Hoses from a backing pump and from a load lock join a turbomolecular pump through two of these connectors, so 4,000 are needed a year. Measured from a flat face on the pump's aluminium body, the hole has a 23 mm counterbore 3 mm deep for an O-ring 20 x 2, then an M22x1.5 thread down to 15 mm; on the outside the connector must take a KF25 centring ring and clamp to ISO 2861 and reach no more than 17.5 mm from the face. It carries up to 30 sccm of nitrogen at 15 mbar, must not leak, and is screwed in with a pin spanner.

One end is set by KF25 and the other by the M22 hole, and everything but the spanner holes is round, so the part is turned from 6061 bar.

A 20 mm neck behind the thread leaves 1.5 mm in the counterbore for the 2 mm cord, a squeeze of 25%. The 27 mm shoulder then lands on the body, metal to metal, so tightening harder does not crush the seal.

The bore is 16 mm, which leaves about 2 mm of wall under the thread. It is wide enough for the gas: 30 sccm is 0.5 cm³/s, or 34 cm³/s at 15 mbar, and over 2 cm² that is only 0.17 m/s. It flares to 23 mm toward the hose only after 6 mm, past the two 3.5 mm spanner holes, so about 2 mm of metal stays behind their drill points.

The flange face stands 15 mm out. That leaves 10 mm of 27 mm neck behind the rim for the clamp.

The part in OpenSCAD (millimetres):

```openscad
// Port adaptor.

$fn = 96;
eps = 0.01;

PORT_OUT = 15;
PORT_TUBE_D = 27;

// ISO 2861 KF25
KF_D = 40;
KF_RIM = 3;
KF_TAPER = 15;
KF_RECESS_D = 26.2;
KF_RECESS = 2.5;
KF_CHAMFER = 0.2;

PORT_THREAD_D = 22;
PORT_THREAD_CHAMFER = 1;
PORT_IN = 12;
PORT_NECK_D = 20;
PORT_NECK = 3;
PORT_BORE = 16;
PORT_MOUTH_D = 23;
PORT_BORE_TOP = 6;

SPANNER_D = 3.5;
SPANNER_DEPTH = 2.5;
PORT_SPANNER_Z = 4;

back = PORT_OUT - KF_RIM - (KF_D - PORT_TUBE_D) / 2 * tan(KF_TAPER);

// A place at radius r from the part's axis, whose z points outward and whose y points up.
module radial(r, angle, z) {
    rotate([0, 0, angle])
        translate([r, 0, z])
            rotate([90, 0, 90])
                children();
}

// A turned piece from the [diameter, z] points of half its section.
module turned(points) {
    rotate_extrude()
        polygon([for (p = points) [p[0] / 2, p[1]]]);
}

// A blind hole down from z = 0.
module drilled(d, depth, point = 140) {
    turned([
        [0, eps],
        [0, -depth - d / 2 * tan(90 - point / 2)],
        [d, -depth],
        [d, eps]
    ]);
}

difference() {
    turned([
        [PORT_BORE, -PORT_IN],
        [PORT_THREAD_D - 2 * PORT_THREAD_CHAMFER, -PORT_IN],
        [PORT_THREAD_D, -PORT_IN + PORT_THREAD_CHAMFER],
        [PORT_THREAD_D, -PORT_NECK],
        [PORT_NECK_D, -PORT_NECK],
        [PORT_NECK_D, 0],
        [PORT_TUBE_D, 0],
        [PORT_TUBE_D, back],
        [KF_D, PORT_OUT - KF_RIM],
        [KF_D, PORT_OUT - KF_CHAMFER],
        [KF_D - 2 * KF_CHAMFER, PORT_OUT],
        [KF_RECESS_D, PORT_OUT],
        [KF_RECESS_D, PORT_OUT - KF_RECESS],
        [PORT_MOUTH_D, PORT_OUT - KF_RECESS],
        [PORT_BORE, PORT_BORE_TOP]
    ]);
    for (a = [0, 180])
        radial(PORT_TUBE_D / 2, a, PORT_SPANNER_Z)
            drilled(SPANNER_D, SPANNER_DEPTH, point = 118);
}
```
